An air cylinder pushes both ways, and one ring on its piston has to seal in both directions.

- Bore: anodised aluminium, 32 mm, greased at assembly. Its end opens to 33 mm as a lead-in.
- Groove in the metal piston: 27 mm at the root, 2.4 mm wide. The lands beside it are 31.6 mm across, and the ring has to be pushed over one of them.
- Pressure: up to 10 bar from either side in turn, proof 15 bar.
- Motion: 100 mm strokes at up to 500 mm/s, all shift, on filtered air without oil.
- Temperature: -20 to 80 °C.
- A separate guide ring carries side loads.
- Yearly need: 20,000.

Lip seals work one way, so two of them would be needed, and the groove is only 2.4 mm wide. A single squeezed ring seals from both sides. Nitrile rubber of 70 Shore A suits the temperatures and grease, and stretches over the 31.6 mm land: from 26.8 mm inside, that is 18%.

The ring is 2.85 mm high in a space of 2.5 mm, which squeezes it by 12%. A round bead, 1.5 mm wide and 0.5 mm high, runs in the bore, so the contact is narrow and friction stays low. A second bead sits on the groove's floor. The body is 2 mm wide and fills about 80% of the groove, which leaves room for the squeezed rubber and for heat.

Its free diameter is 32.5 mm. Stretched onto the 27 mm root it stands at about 32.7 mm, which still passes into the 33 mm lead-in without being cut, with about 0.15 mm to spare on each side. It is press moulded without a gate, and the mould parts at the side faces, so no flash lies on a bead.

The model, in CadQuery:

```python
"""Piston seal. A compact double-acting seal: one round bead runs in the bore, the other sits on the groove's floor."""

import cadquery as cq

BORE = 32
SEAL_GROOVE_D = 27
SEAL_D, SEAL_ID, SEAL_L = BORE + 0.5, SEAL_GROOVE_D - 0.2, 2  # squeezed by 12%
BEAD_H, BEAD_W = 0.5, 1.5

inner, outer, side, bead = SEAL_ID / 2 + BEAD_H, SEAL_D / 2 - BEAD_H, SEAL_L / 2, BEAD_W / 2
seal = (
    cq.Workplane("XZ")
    .moveTo(inner, bead)
    .lineTo(inner, side)
    .lineTo(outer, side)
    .lineTo(outer, bead)
    .threePointArc((SEAL_D / 2, 0), (outer, -bead))
    .lineTo(outer, -side)
    .lineTo(inner, -side)
    .lineTo(inner, -bead)
    .threePointArc((SEAL_ID / 2, 0), (inner, bead))
    .close()
    .revolve(360, (0, 0, 0), (0, 1, 0))
)

result = seal
```
